- Carries the load of a sprung wheel module out from an upright plate, beside the wheels. 160 a year.
- Datum: the plate's outer face, and the top of a stop plate below the arm.
- A spherical bearing, 47 mm outside and 18 wide, sits 298 mm out, its middle 13.5 mm up. A 25 mm guide pillar passes through it.
- The module rocks about this bearing; the stop plate must end that at 1.5° either way. It reaches from 100 mm inboard to 40 mm outboard of the pillar.
- A 62 mm spring above the bearing and a 63 mm buffer, 225 mm out, seat 42.6 mm up. The buffer has an M12 stud, 18 mm long.
- Free width: 36 mm either side of the middle.
- Load downward: 10 kN from the buffer, 1.9 kN from the spring; 1.7 times that on the bump stop.

This is a cantilever, so its depth follows the moment: 110 mm at the root, 52 mm at 80 mm out, and 40 mm under buffer and spring. It is flame-cut from 60 mm C45 and milled where it seats. At the 52 mm section, 1.9 kN m gives about 70 MPa, and about 120 on the bump stop.

The root's moment is 2.8 kN m, and 1.7 times that on the stop. Six M12 threads in three rows, 82 mm from first to last, hold it, and two 10 mm dowels locate it.

The underside runs 2.6 mm above the stop plate, which the plate's inboard edge turns into 1.5°. Outboard the lever is only 38 mm, so the arm's nose drops by 1.6 mm to leave 1.0 mm there. The bearing is pressed in from below against a shoulder, which sets its height.

The part in CadQuery (millimetres):

```python
"""Yoke arm. X runs outward from the module plate, Z is up from the arm's underside, 2.6 mm above the stop plate, here called the foot. The pivot is pressed in from below, against a shoulder."""

import math
import cadquery as cq

CLEARANCE = 95  # floor to skins
SKIN_T = 3
FRAME_Z = CLEARANCE + SKIN_T
HOUSING_SEAT = 267
PILLAR_AT = 565
BUFFER_AT = 492
ROCK = 1.5
FOOT_T = 15
FOOT_IN = 100
FOOT_Z = FRAME_Z + FOOT_T
ARM_W, ARM_H, ARM_ROOT, ARM_NOSE, NOSE_L = 60, 40, 110, 38, 11
ARM_GAP, NOSE_GAP = (round(reach * math.tan(math.radians(ROCK)), 1) for reach in (FOOT_IN, ARM_NOSE))  # over the foot, which ends the rocking of a lifted module
ARM_Z = FOOT_Z + ARM_GAP
ARM_SCREWS, ARM_DOWELS = [(x, ARM_ROOT / 2 + y) for x in (-17, 17) for y in (-41, 0, 41)], [(0, ARM_ROOT / 2 + y) for y in (-20, 20)]  # M12 at 110 N m
BUSH_FLANGE = (35, 2.5)
PIVOT_D = 47
PIVOT_INNER = 22
PIVOT_OUTER = 18
PIVOT_RELIEF = 38
PIVOT_Z = FOOT_Z + BUSH_FLANGE[1] + PIVOT_INNER / 2
DOWN = (0, 0, -1)
PITCH = {3: 0.5, 4: 0.7, 5: 0.8, 6: 1, 8: 1.25, 10: 1.5, 12: 1.75, 16: 2, 24: 3}
TAP_DRILL = {3: 2.5, 4: 3.3, 5: 4.2, 6: 5, 8: 6.8, 10: 8.5, 12: 10.2, 16: 14, 24: 21}
LEAD_IN = 0.5
PRESS = 0.03


def bore(body, plane, points, d, depth):
    return body.copyWorkplane(cq.Workplane(plane)).pushPoints(points).circle(d / 2).cutBlind(depth)


def tapped(body, plane, points, m, depth):
    """A blind thread, drilled three pitches deeper."""
    body = bore(body, plane, points, m, depth)
    return bore(body, plane, points, TAP_DRILL[m], depth + 3 * PITCH[m])


def lead_in(body, mouth):
    """The chamfer at the mouth of a hole."""
    return body.edges(cq.selectors.NearestToPointSelector(mouth)).chamfer(LEAD_IN)


DOWEL_DEPTH = 17
DOWEL_D = 10
ARM_PILLAR, ARM_BUFFER, ARM_TAP, BUFFER_TAP = PILLAR_AT - HOUSING_SEAT, BUFFER_AT - HOUSING_SEAT, 29, 22
ARM_L, ARM_SEAT, ARM_STEP, NOSE_DROP = ARM_PILLAR + ARM_NOSE, ARM_BUFFER - 45, 2, ARM_GAP - NOSE_GAP
ARM_BACK = [(ARM_SEAT, ARM_H + ARM_STEP), (80, ARM_H + 12), (38, ARM_ROOT)]
ARM_OUTLINE = [(0, 0), (ARM_L - NOSE_L, 0), (ARM_L - NOSE_L, -NOSE_DROP), (ARM_L, -NOSE_DROP), (ARM_L, ARM_H), (ARM_SEAT, ARM_H), *ARM_BACK, (0, ARM_ROOT)]
PIVOT_SEAT, PIVOT_DEPTH = PIVOT_D - PRESS, PIVOT_Z + PIVOT_OUTER / 2 - ARM_Z

UNDERSIDE = cq.Plane.named("XY")
BUFFER_FACE = cq.Plane((0, 0, ARM_H), (1, 0, 0), DOWN)
ROOT_FACE = cq.Plane.named("YZ")

arm = cq.Workplane("XZ").polyline(ARM_OUTLINE).close().extrude(ARM_W / 2, both=True)
arm = bore(arm, UNDERSIDE, [(ARM_PILLAR, 0)], PIVOT_RELIEF, ARM_H)
arm = bore(arm, UNDERSIDE, [(ARM_PILLAR, 0)], PIVOT_SEAT, PIVOT_DEPTH)
arm = lead_in(arm, (ARM_PILLAR, 0, 0))
arm = tapped(arm, BUFFER_FACE, [(ARM_BUFFER, 0)], 12, BUFFER_TAP)
arm = tapped(arm, ROOT_FACE, ARM_SCREWS, 12, ARM_TAP)
arm = bore(arm, ROOT_FACE, ARM_DOWELS, DOWEL_D, DOWEL_DEPTH)

result = arm
```
